In the hollow arm of a small camera mount, this gear passes the drive from an acetal pinion of 12 teeth to an acetal wheel of 16 teeth, both of module 0.5 mm, 20° pressure angle and 1.9 mm face width. Taking the wheel's axis as zero, the pinion's axis is 14 mm above it; the arm is 4.6 mm wide outside with two 1.2 mm walls, split through the line of centres, and can be bored to suit. The wheel turns at 90° a second through a quarter turn, a clutch limits it to 16 mN m, there is no lubrication service, and 100,000 are needed a year.

The two centres fix the tooth count: (12 + 2N + 16) × 0.25 = 14 gives N = 14, with the axis 7.5 mm above the wheel's.

The gear and its axle are one moulding, so there is no pin to press or lose; the split arm lets it be laid in. I use PA6, because unlike plastics rub better than acetal on acetal when they run dry.

At the wheel's 4 mm pitch radius, 16 mN m gives 4 N on the teeth. Both meshes push the idler the same way, so its axle carries 8 N. On a 2 mm axle in two walls that is under 2 MPa.

The face is 1.9 mm wide in 2.2 mm of room. The axle is 4.4 mm long, which leaves each end 0.1 mm inside the arm when the gear is centred. But the gear can float 0.15 mm each way, so as drawn an end can stand 0.05 mm proud. Shorten the axle to 4.2 mm before the mould is cut: both ends then stay inside, and the walls carry 2 MPa. Teeth are thinned for 0.06 mm of backlash in each mesh.

The model, in CadQuery:

```python
"""Idler, drawn about its own axis, z, which lies 7.5 mm above the wheel's."""

import math
import cadquery as cq

BOX_W = 30
FORK_GAP = 20.8
MODULE = 0.5
IDLER_Z = 14
GEAR_W = 1.9
BACKLASH = 0.06
AXLE_D = 2


def polar(r, angle):
    return r * math.cos(math.radians(angle)), r * math.sin(math.radians(angle))


def spur_gear(teeth):
    """Involute teeth of 20 degrees, centred on z = 0, a tooth on +x."""
    pitch, pressure = MODULE * teeth / 2, math.radians(20)
    base, root, tip = pitch * math.cos(pressure), pitch - 1.25 * MODULE, pitch + 0.9 * MODULE
    involute = lambda a: math.tan(a) - a
    half = lambda r: math.degrees((math.pi * MODULE - BACKLASH) / (4 * pitch) + involute(pressure) - involute(math.acos(min(1, base / r))))
    middle = (base + tip) / 2
    step = 360 / teeth
    outline = cq.Workplane("XY").moveTo(*polar(root, -half(root)))
    for i in range(teeth):
        a = i * step
        outline = (
            outline.lineTo(*polar(base, a - half(base)))
            .threePointArc(polar(middle, a - half(middle)), polar(tip, a - half(tip)))
            .lineTo(*polar(tip, a + half(tip)))
            .threePointArc(polar(middle, a + half(middle)), polar(base, a + half(base)))
            .lineTo(*polar(root, a + half(root)))
            .threePointArc(polar(root, a + step / 2), polar(root, a + step - half(root)))
        )
    return outline.close().extrude(GEAR_W / 2, both=True)


axle = cq.Workplane("XY").cylinder((BOX_W - FORK_GAP) / 2 - 0.2, AXLE_D / 2)
gear = spur_gear(IDLER_Z).union(axle)

result = gear
```
